A drone's battery, 120 x 28 x 36 mm and 235 g, is strapped up against the underside of a flat metal plate, and this piece goes between them to stop it sliding and to keep it off the screws. Take the battery's centre as the datum, x forward. The plate is at least 32 mm wide here and ends at x = -54. Button heads 5.7 mm across stand 1.65 mm out of it at x = -3.25 and 27.25, 15.25 mm to each side of the centre line, partly over the battery. With the battery off, a screwdriver must pass through 7 mm holes in the plate at x = -26 and 50, 9.5 mm to each side. Three pieces a year; dry use.

The screw heads decide the thickness. They overlap the battery's edges and stand 1.65 mm proud, so a 4 mm pad leaves 2.35 mm between head and battery before the straps squeeze it. Rubber gives the grip, and flat sheet can be laser-cut without a die, which suits three a year.

The pad is 22 mm wide, so its edge passes 1.4 mm inside the heads. It is 108 mm long and supports most of the battery, with its rear end flush with the plate's. Round notches of 5.5 mm radius, centred just outside the edge, clear the four screwdriver holes; the front pair takes off the corners. Four 14 x 6 mm slots run along the middle. The pad is glued to the plate, so it stays put when the battery is changed.

The part in CadQuery (millimetres):

```python
"""Battery pad.

The origin is the middle of its lower face, 18 mm above the battery's centre.
BATTERY_X and DECK_SCREWS count from the middle of the drone's frame, 12 mm ahead of the battery's centre.
"""

import math
import cadquery as cq

QUARTERS = [(-1, -1), (1, -1), (1, 1), (-1, 1)]
BATTERY_X = -12
GRIP_PAD_L, GRIP_PAD_W, GRIP_PAD_T = 108, 22, 4
GRIP_PAD_SLOT, GRIP_PAD_PITCH = (14, 6), 26
PLATE_CORNER = 4
FRAME_POST_X = 38
FRAME_POST_Y = 9.5
ACCESS_D = 7  # screwdriver holes in the plate
DECK_SCREWS = [(a * FRAME_POST_X, b * FRAME_POST_Y) for a, b in QUARTERS]

pad = (
    cq.Workplane("XY")
    .box(GRIP_PAD_L, GRIP_PAD_W, GRIP_PAD_T, centered=(True, True, False))
    .edges("|Z")
    .fillet(PLATE_CORNER)
)

slots = (
    cq.Workplane("XY")
    .rarray(GRIP_PAD_PITCH, 1, 4, 1)
    .slot2D(*GRIP_PAD_SLOT)
    .extrude(GRIP_PAD_T)
)

access = (
    cq.Workplane("XY")
    .pushPoints([(x - BATTERY_X, y + math.copysign(2, y)) for x, y in DECK_SCREWS])
    .circle(ACCESS_D / 2 + 2)
    .extrude(GRIP_PAD_T)
)

result = pad.cut(slots).cut(access)
```
